On the driven end of a ball screw, a lock nut clamps a pair of bearings against a shoulder. The nut cannot reach them directly, so something must pass its force on.

From the outer face of the first bearing's inner ring:
- The lock nut's face lies 7.0 mm away.
- The shaft between them is 8 mm in diameter. The nut's M8 × 1 thread runs on for 2 mm under the part.
- The inner ring measures 12.5 mm outside.
- Fixed parts surround the shaft; the narrowest opening is 16 mm, right beside the bearing.

The part turns with the shaft at up to 3,000 rpm and must touch only the inner ring. It carries the nut's clamping force and an axial thrust of 340 N. Oil and grease are present. 1,600 a year.

This is a plain ring in compression, turned from C45 bar, so that both end faces come square to the bore. Faces out of square would tilt the inner ring and bend the shaft when the nut is tightened.

Its length is 7 mm, the distance from nut to bearing. The bore is 8.05 mm: it slides on by hand over the end of the thread, yet stays centred at speed.

The outside is 11.8 mm. That keeps its edge 0.35 mm inside the rim of the 12.5 mm inner ring, so it cannot rub on the bearing's standing parts, and leaves 2.1 mm all round in the 16 mm opening.

The section is π/4 × (11.8² − 8.05²) = 58 mm². The 340 N of thrust adds only about 6 MPa, so most of the steel's strength is left for the clamping force.

The model, in FreeCAD:

```python
"""Bearing spacer."""

import FreeCAD as App
import Part
from FreeCAD import Vector

DRIVE_12 = dict(lock=(16, 6, 14), lock_at=37.5, spacer=11.8,
                fixed=(8, 22, 7), fixed_at=50.5)


def spacer_sizes(drive):
    return drive["fixed"][0] + 0.05, drive["spacer"], drive["fixed_at"] - drive["lock_at"] - drive["lock"][1]


drive = DRIVE_12

inside, outside, length = spacer_sizes(drive)
ring = Part.makeCylinder(outside / 2, length).cut(Part.makeCylinder(inside / 2, length))

result = ring
Part.show(result)
```
